In a dispenser's vertical axis, this part ties two guide blocks, a ball nut and the outer slide plate together. Heights are from the axis' back, y from its centreline.

The blocks' tops are at 26, centred at y = -18.5 and 43 mm apart, with M3 threads on 20 x 25. The screw runs at y = 17, height 31.5; its nut has a 24 mm body and four M4 bolts on a 32 mm circle. The screw's bearing block, y = -1 to 35 and 45 high, must pass underneath. The cover is 72 wide and hangs to 53.5; the side walls stand at y = ±44, 54.5 high. The slide plate sits at 63, with M5 at ±21.5 along and y = ±46, and two 5 mm dowels. A stalled motor pushes 280 N. 40 a year.

The bearing block sets the shape. Above it there is room only for a plate 6.5 mm thick, from 46 to 52.5, with 1 mm free below and above. Beside it, a pad reaches 20 mm down to the guide blocks and stops 0.5 mm short of it. The nut's boss, 20 long and 37 wide, sits at the lower end, which never reaches the bearing block.

Nut and rail are 35.5 mm apart, so a stall turns the carriage with 280 x 35.5 = 9.9 N m, or 230 N on each guide block. Making pad, boss and plate one piece keeps that couple out of any joint.

Two lands rise beside the cover to the slide plate, with M5 threads and reamed dowel holes. The M3 heads sit 10 mm down, so that 20 mm screws reach the blocks. It is milled from 6061-T6, guide side first, and the nut's 24.2 mm seat is bored last.

The part in build123d (millimetres):

```python
"""Z carriage."""

import math
from build123d import *

FLOOR_T = 10
SHOULDER_Y = -26
LAND_IN = 37.5
LAND_NECK = 43
LAND_OUT = 52
LAND_Z = 63
LAND_UNDER = 55.5
LAND_HOLE_Y = 46
LARGE_DOWEL = (5, 16)
TIGHT = -0.01
SLIDE_ROW = 21.5
MINI_W = 15
MINI_GUIDE_H = 16
MINI_HOLES = (20, 25)
MINI_SEAT = 10
MINI_Y = SHOULDER_Y + MINI_W / 2
Z_CARRIAGE, Z_PLATE_Z, Z_PAD_Y = (-34.5, 51.5), (46, 52.5), (-35, -1.5)
Z_GUIDES = (Z_CARRIAGE[0] + 21.5, Z_CARRIAGE[1] - 21.5)
SCREW_Y = 17
SCREW_Z = 31.5
NUT_D = 24
NUT_PCD = 32
BOSS_L = 20
BOSS_W = 37
BOSS_Z = 16
CLEAR = {3: 3.4, 4: 4.5, 5: 5.5, 6: 6.6, 8: 9}
PITCH = {3: 0.5, 4: 0.7, 5: 0.8, 6: 1, 8: 1.25, 12: 1.75}
TAP_DRILL = {3: 2.5, 4: 3.3, 5: 4.2, 6: 5, 8: 6.8, 12: 10.2}
COUNTERBORE = {3: (6.2, 3.5), 4: (7.5, 4.4), 5: (9.5, 5.5), 6: (11, 6.5), 8: (14, 8.5)}
LEAD_IN = 0.5
UP = (0, 0, 1)
RIGHT = (1, 0, 0)
BOTH = (-1, 1)
CUT = Mode.SUBTRACT


def at(point, way=UP, along=None):
    return Plane(origin=point, z_dir=way, x_dir=along).location


def spots(points, way=UP, along=None):
    return [at(p, way, along) for p in points]


def four(x, y, z=0, about=(0, 0)):
    return [(about[0] + i * x, about[1] + j * y, z) for i in BOTH for j in BOTH]


def span(size, middle=0):
    return middle - size / 2, middle + size / 2


def slab(x, y, z, mode=Mode.ADD):
    with Locations((min(x), min(y), min(z))):
        Box(abs(x[1] - x[0]), abs(y[1] - y[0]), abs(z[1] - z[0]), align=Align.MIN, mode=mode)


def pegs(points, way, d, length, mode=Mode.ADD):
    with Locations(*spots(points, way)):
        Cylinder(d / 2, length, align=(Align.CENTER, Align.CENTER, Align.MIN), mode=mode)


def drill(points, way, d, depth):
    """Holes into the face that looks along way."""
    pegs(points, -Vector(way), d, depth, CUT)


def bevel(points, way, d, size=LEAD_IN):
    with Locations(*spots(points, way)):
        Cone(d / 2, d / 2 + size, size, align=(Align.CENTER, Align.CENTER, Align.MAX), mode=CUT)


def bore(points, way, d, depth):
    drill(points, way, d, depth)
    bevel(points, way, d)


def tap(points, way, m, depth, blind=False):
    drill(points, way, m, depth)
    if blind:
        drill(points, way, TAP_DRILL[m], depth + 3 * PITCH[m])


def counterbore(points, way, m, depth, sunk=None):
    drill(points, way, CLEAR[m], depth)
    drill(points, way, COUNTERBORE[m][0], sunk or COUNTERBORE[m][1])


def polar(length, angle, start=(0, 0)):
    return start[0] + length * math.cos(math.radians(angle)), start[1] + length * math.sin(math.radians(angle))


def lands(x, under):
    """The two lands that rise through the slots beside the cover."""
    for s in BOTH:
        slab(x, (s * LAND_IN, s * LAND_NECK), (under, LAND_Z))
        slab(x, (s * LAND_IN, s * LAND_OUT), (LAND_UNDER, LAND_Z))


NUT_X = Z_CARRIAGE[1]
NUT_BOLTS = [polar(NUT_PCD / 2, a) for a in (45, 135, 225, 315)]
MINI_SCREWS = [p for x in Z_GUIDES for p in four(MINI_HOLES[0] / 2, MINI_HOLES[1] / 2, Z_PLATE_Z[1], (x, MINI_Y))]

with BuildPart() as carriage:
    slab(Z_CARRIAGE, span(2 * LAND_NECK), Z_PLATE_Z)
    lands(Z_CARRIAGE, Z_PLATE_Z[0])
    slab(Z_CARRIAGE, Z_PAD_Y, (FLOOR_T + MINI_GUIDE_H, Z_PLATE_Z[0]))
    slab((NUT_X - BOSS_L, NUT_X), span(BOSS_W, SCREW_Y), (BOSS_Z, Z_PLATE_Z[0]))
    fillet([e for e in carriage.edges().filter_by(Axis.Z) if abs(e.center().X - NUT_X + BOSS_L) + abs(e.center().Y - Z_PAD_Y[1]) < 0.01 and e.center().Z > SCREW_Z], 5.2)
    bore([(NUT_X, SCREW_Y, SCREW_Z)], RIGHT, NUT_D + 0.2, BOSS_L)
    tap([(NUT_X, SCREW_Y + y, SCREW_Z + z) for y, z in NUT_BOLTS], RIGHT, 4, 12, blind=True)
    counterbore(MINI_SCREWS, UP, 3, Z_PLATE_Z[1] - FLOOR_T - MINI_GUIDE_H, MINI_SEAT)
    tap(four(SLIDE_ROW, LAND_HOLE_Y, LAND_Z), UP, 5, LAND_Z - LAND_UNDER)
    drill([(0, s * LAND_HOLE_Y, LAND_Z) for s in BOTH], UP, LARGE_DOWEL[0] + TIGHT, LAND_Z - LAND_UNDER)

result = carriage.part
```
